Root rib of a drone's centre wing, standing just outside the pod.

Datum: y aft, z up from the chord plane; the leading edge here is at y = −34.
- Skins, 1.2 mm, are bonded above and below. The section rises 23 mm above the plane and drops 9.6 mm below it.
- The leading-edge strip's lap ends at y = −21. A trailing strip begins at y = 236.
- Tubes bonded through: 18 mm at (108, 6) and 10 mm at (186, 3.5).
- A cable loom passes at (86, 5) through a 14 mm way.
- Two spanwise webs, 2 mm thick, drop in from above at y = 42 and y = 146, down to z = 4.
- Load: the wing's twist, 20 N m, passes here from the skins into the two tubes. A landing on the rear legs first would make it 80 N m.
- Four a year.

The 20 N m leaves as a couple between two tubes 78 mm apart: about 260 N on each. On the 10 mm tube that is 260 / (10 × 3) = 9 MPa of bearing in a 3 mm plywood rib, with glue to spread it. A rear-first landing would bring 35 MPa, which I don't count on the plywood to bear. So 3 mm of plywood alone is not fit for that landing. Its 1030 N would also bring 1030 / (18 × 3) = 19 MPa at the front tube, and 1030 / (8 × 3) = 43 MPa of shear in the 8 mm of wood left at the slot just ahead of the rear tube. So a 9 mm plywood doubler is glued over the rib's whole outboard face, with the same holes for the tubes and the loom but no slots. That gives the rib a hand: of the four a year, two are left ribs, as modelled, and two their mirror image. The webs can't pass the doubler, so I ask their designer to cut both 12.15 mm shorter at this end, to be glued to its face. On 12 mm of wood, the landing comes back to 9 MPa at the rear tube and 5 MPa at the front one. At that slot the doubler is 18 mm deep, which brings the shear down to 1030 / (18 × 9) = 6 MPa.

The outline lies 1.35 mm inside the wing's surface, for the skin and its bond line. It is taken at the doubler's outboard face. The wing grows toward the pod, so at the inboard face the glue fills up to about 0.5 mm under the skins and 0.9 mm behind the leading-edge strip. Holes are 0.3 mm over the tubes for glue. There are no web notches here, as the webs end on the doubler; they still drop in from above after the ribs are on the tubes.

Four slots lighten the 3 mm layer. They keep nearly 6 mm of wood to every neighbouring hole.

The weak place is the rear tube's hole. The section is shallow there, with about 3 mm of wood above and 1.6 mm below. The bonded skins have to close it, so this joint needs a load test.

The model, in OpenSCAD:

```openscad
// Centre rib A of the left wing, with its doubler; x runs outboard. The right one is its mirror image.

$fn = 96;
eps = 0.01;

GLUE = 0.15;  // bond line
SLIP = 0.3;  // play of a tube in its hole, on the diameter
FIT = 0.1;  // half of it is the gap behind the leading-edge strip's lap
PLY = 3;
DOUBLER = 9;  // plywood, glued on the outboard face
SKIN = 1.2;
SKIN_RIM = GLUE / 2;
NOSE_STRIP = 7;  // the cedar leading edge, and its laps under both skins
NOSE_LAP = 6;
WEDGE_Y = 236;  // front of the strip that closes the centre wing's trailing edge
HINGE_Y = 215;
HINGE_Z = 3;
HINGE_GAP = 1;
SURFACE_CHORD = 50;
REAR_HALF = 5.7;
TRAILING_Y = HINGE_Y + SURFACE_CHORD;
REAR_Y = HINGE_Y - HINGE_GAP;
REAR_TOP = REAR_HALF + HINGE_Z;
REAR_BOTTOM = REAR_HALF - HINGE_Z;

// x, leading edge, nose radius, crown, belly, rear edge, top and bottom there
CENTRE_ROWS = [
    [83, -34, 4.5, 23, 9, REAR_Y, REAR_TOP, REAR_BOTTOM],
    [599.5, 2, 4, 20, 8, REAR_Y, REAR_TOP, REAR_BOTTOM]
];

// Tubes: diameter, y, z
SPAR = [18, 108, 6];
REAR_SPAR = [10, 186, 3.5];
LEAD_HOLE = [14, 86, 5];
CENTRE_RIB_X = 85;

FOIL_STEPS = 14;  // spans of the spline on each side
CURVE_STEPS = 16;  // facets in each span

function mix(a, b, share) = a + (b - a) * share;

function foil_point(row, side, t) =
    let (
        lead = row[1], nose = row[2], rear = row[5],
        high = side > 0 ? row[3] : row[4],
        end = side > 0 ? row[6] : row[7],
        full = (high - 0.4 * end) / 0.38,
        blunt = sqrt(2 * nose * (rear - lead)),
        u = 1 - t * t
    )
    [lead + (rear - lead) * t * t,
     t * t * end + t * u * (full + (blunt - full) * pow(u, 8))];

// One face of an aerofoil as [y, z], from the leading edge to the rear edge; wall moves it inward.
function foil(row, side, wall = 0) = [
    for (k = [0:FOIL_STEPS])
        let (
            t = k / FOIL_STEPS,
            at = foil_point(row, side, t),
            step = foil_point(row, side, t + 1e-6) - at,
            way = step / norm(step),
            moved = at + wall * [way[1], -way[0]]
        )
        [k < FOIL_STEPS ? moved[0] : row[5], side * moved[1]]
];

// That face at x, on the straight lines between two rows.
function foil_at(rows, x, side, wall = 0) =
    let (
        share = (x - rows[0][0]) / (rows[1][0] - rows[0][0]),
        a = foil(rows[0], side, wall),
        b = foil(rows[1], side, wall)
    )
    [for (k = [0:FOIL_STEPS]) mix(a[k], b[k], share)];

// The bond line inside the flat rear part of a centre skin.
function wedge_height(y, side) =
    let (
        a = foil(CENTRE_ROWS[0], side, SKIN + GLUE)[FOIL_STEPS],
        b = [TRAILING_Y, side * (SKIN_RIM - GLUE)]
    )
    mix(a, b, (y - a[0]) / (b[0] - a[0]))[1];

// Tangent at the first of four evenly spaced points.
function end_slope(a, b, c, d) = (-11 * a + 18 * b - 9 * c + 2 * d) / 6;

// Relaxes the inner tangents until the curvature is continuous.
function slopes(p, m, rounds = 40) =
    rounds == 0 ? m :
    slopes(p, [
        for (i = [0:len(p) - 1])
            i == 0 || i == len(p) - 1 ? m[i]
            : (3 * (p[i + 1] - p[i - 1]) - m[i - 1] - m[i + 1]) / 4
    ], rounds - 1);

function hermite(a, b, ma, mb, s) =
    a * (1 + 2 * s) * (1 - s) * (1 - s) + ma * s * (1 - s) * (1 - s)
    + b * s * s * (3 - 2 * s) + mb * s * s * (s - 1);

// A spline that passes its points at even steps.
function curve(p) =
    let (
        n = len(p) - 1,
        m = slopes(p, [
            for (i = [0:n])
                i == 0 ? end_slope(p[0], p[1], p[2], p[3])
                : i == n ? -end_slope(p[n], p[n - 1], p[n - 2], p[n - 3])
                : [0, 0]
        ])
    )
    concat(
        [for (i = [0:n - 1], j = [0:CURVE_STEPS - 1])
            hermite(p[i], p[i + 1], m[i], m[i + 1], j / CURVE_STEPS)],
        [p[n]]
    );

module slot(y0, y1, z, height) {
    hull()
        for (y = [y0 + height / 2, y1 - height / 2])
            translate([y, z]) circle(d = height);
}

// A rib at x inside the skins and edge strips, with holes for tubes.
module rib_face(rows, x, thickness, tubes) {
    upper = foil_at(rows, x + thickness / 2, 1, SKIN + GLUE);
    lower = foil_at(rows, x + thickness / 2, -1, SKIN + GLUE);
    lead = foil_at(rows, x + thickness / 2, 1)[0][0];
    tail_y = WEDGE_Y - GLUE;
    tail = [for (side = [1, -1]) [tail_y, wedge_height(tail_y, side)]];

    difference() {
        polygon(concat(
            curve(concat([for (k = [FOIL_STEPS:-1:1]) lower[k]], upper)),
            tail
        ));
        translate([lead, 0])
            square([2 * (NOSE_STRIP + NOSE_LAP + FIT / 2), 60], center = true);
        for (tube = tubes)
            translate([tube[1], tube[2]]) circle(d = tube[0] + SLIP);
    }
}

x = CENTRE_RIB_X;
tubes = [SPAR, REAR_SPAR, LEAD_HOLE];
// y0, y1, z, height
windows = [[14, 35, 4, 12], [49, 73, 5, 14], [123, 139, 5.5, 12], [153, 175, 5, 10]];
thickness = PLY;

// Both layers have the outline of the doubler's outboard face, where the wing is slimmest; the webs end on that face
translate([-thickness / 2, 0, 0])
    rotate([90, 0, 90])
        difference() {
            linear_extrude(thickness + DOUBLER)
                rib_face(CENTRE_ROWS, x + DOUBLER, thickness, tubes);

            // The windows stop at the doubler
            translate([0, 0, -eps])
                linear_extrude(thickness + eps)
                    for (w = windows) slot(w[0], w[1], w[2], w[3]);
        }
```
